Visitors plug leads into a bare controller board on an open clock. It needs a shallow case that holds it while leaving the sockets in use free. Quantity: one. Measurements are from the board's centre.

- Board 50 x 19 x 1.6 mm, USB socket at the -x end, which must stay open.
- Two socket strips, 7 mm high and 2.5 mm wide, stand at y ±7.62 from x -23.4 to 17.2. Their pins stick out 1.4 mm below the board.
- Plugs, 2.4 mm square, sit at x -22.2, 3.3 and 5.8 on one strip, and at -22.2 and 16 on the other. They are pulled straight up by hand.
- Board holes: 2.2 mm, at (21.8, ±6.5).
- Two debug headers, 3.2 x 6.4 mm, stand at (5, 0) and (21.8, 0). Their pins stick out 0.5 mm below the board. A ribbon plug, 4.2 x 11.5 mm, sits on the first.
- Two M3 screws come up through the mounting face at (-14, -2.4) and (12, -2.4), and end 3.2 mm above it. Thin nuts go on them inside.

Pulling a plug lifts the board, so something must hold it down close to the plugs. Two clips reach over the socket strips between x -18.3 and -5.3, where no plug sits, with 0.2 mm of play above the strips. The board slides in under them from the USB end, which has no end wall. One tapping screw at (21.8, -6.5) then keeps it from sliding out.

The shape has overhangs and ledges and only one is made, so I print it in PLA, floor down, with supports under the clips.

The board lies 4 mm above the mounting face on 0.8 mm ledges along both sides. That clears the screw ends by 0.8 mm and the strips' pins by more. The debug headers' pins pass over the screw ends with 0.3 mm to spare as the board slides in. A block of 6.8 x 6.4 mm with a 1.7 mm hole takes the tapping screw.

Walls and floor are 1.2 mm. The sides are 6 mm high, just past the board, so every socket that isn't under a clip can be reached.

The model, in CadQuery:

```python
"""Controller case. The board slides in from the USB end, under the two clips."""

import cadquery as cq

SHEET, PLY = 3, 4
PLAY = 0.2  # around the board and above the strips
M3_HOLE = 3.2
PCB = 1.6
FLOOR_TOP = PLY + SHEET
CONTROLLER_AT, CONTROLLER_SIZE = (-71.7, -66.3, 11), (50, 19)
CONTROLLER_HOLES = [(21.8, -6.5), (21.8, 6.5)]
STRIP_HEIGHT = 7
CASE_WALL, CASE_HEIGHT, CASE_LEDGE = 1.2, 6, 0.8
CLIP_X, CLIP_LENGTH, CLIP_REACH = -11.8, 13, 5
CASE_SCREWS = [(-14, -2.4), (12, -2.4)]
UP = (True, True, False)

length, width = (size + 2 * PLAY for size in CONTROLLER_SIZE)
seat = CONTROLLER_AT[2] - FLOOR_TOP
lip = seat + PCB + STRIP_HEIGHT + PLAY

case = cq.Workplane("XY").box(length + 2 * CASE_WALL, width + 2 * CASE_WALL, CASE_HEIGHT, centered=UP)
clips = cq.Workplane("XY", origin=(CLIP_X, 0, 0)).box(
    CLIP_LENGTH, width + 2 * CASE_WALL, lip + CASE_WALL, centered=UP
)
board = cq.Workplane("XY", origin=(-CASE_WALL / 2, 0, seat))
pocket = cq.Workplane("XY", origin=(-CASE_WALL / 2, 0, CASE_WALL))
case = (
    case.union(clips)
    .cut(board.box(length + CASE_WALL, width, lip - seat, centered=UP))
    .cut(board.box(length + CASE_WALL, width + 2 * (CASE_WALL - CLIP_REACH), lip, centered=UP))
    .cut(pocket.box(length + CASE_WALL, width - 2 * CASE_LEDGE, seat, centered=UP))
)

post = cq.Workplane("XY", origin=(*CONTROLLER_HOLES[0], 0))
case = case.union(post.box(6.8, 6.4, seat, centered=UP)).cut(post.circle(0.85).extrude(seat))

screws = cq.Workplane("XY").pushPoints(CASE_SCREWS).circle(M3_HOLE / 2).extrude(CASE_WALL)
case = case.cut(screws)

result = case
```
